- Carries the screw that presses a container's foot ring down on a deck.
- Datum: the screw's axis, at the jaw's underside; "outward" is away from the container.
- Screw: M8 × 30, pointing down. The ring's top is 10 mm below the datum.
- Support: the top edge of an upright steel plate, 6 mm thick, in line with the screw, from 9 to 88 mm outward. It can be welded.
- The container's plastic corner guard stands 10 mm inward.
- Upward force on the screw: 2 kN.
- Rain and spray chemicals.
- Four to a vehicle, 400 a year.

The screw hangs 9 mm beyond its support, so the jaw is a short cantilever. A plain bar does it: 83 × 30 × 12 mm of S355, laser-cut and tapped.

The thread sets the thickness. Twelve millimetres give the M8 one and a half diameters of engagement, so it survives being done up every season. Bending is small: 2,000 N × 9 mm on a 30 × 12 mm section is 25 MPa.

Inward the bar ends 9 mm past the screw's axis, which leaves 5 mm of steel beside the thread and 1 mm of air to the plastic guard. Outward it runs 74 mm, so 65 mm lie on the plate's edge. The width of 30 mm leaves a 12 mm ledge on both sides of the plate, where fillet welds can be laid from below. Corners are rounded to 4 mm, because hands reach in here.

CAD program (build123d, mm):

```python
"""Clamp jaw."""

from build123d import *

JAW_T = 12


def panel(x0, x1, y0, y1, r=0, mode=Mode.ADD):
    with Locations(((x0 + x1) / 2, (y0 + y1) / 2)):
        if r:
            RectangleRounded(abs(x1 - x0), abs(y1 - y0), r, mode=mode)
        else:
            Rectangle(abs(x1 - x0), abs(y1 - y0), mode=mode)


def rounds(d, z0, z1, points=((0, 0),), mode=Mode.ADD):
    """Upright cylinders."""
    with Locations(*[(x, y, (z0 + z1) / 2) for x, y in points]):
        Cylinder(d / 2, abs(z1 - z0), mode=mode)


def bores(d, z0, z1, points=((0, 0),)):
    rounds(d, z0, z1, points, Mode.SUBTRACT)


def block(x0, x1, y0, y1, z0, z1, r=0, mode=Mode.ADD):
    with BuildSketch(Plane.XY.offset(z0), mode=Mode.PRIVATE) as plan:
        panel(x0, x1, y0, y1, r)
    extrude(plan.sketch, z1 - z0, mode=mode)


with BuildPart() as jaw:
    block(-9, 74, -15, 15, 0, JAW_T, 4)
    bores(8, 0, JAW_T)

result = jaw.part
```
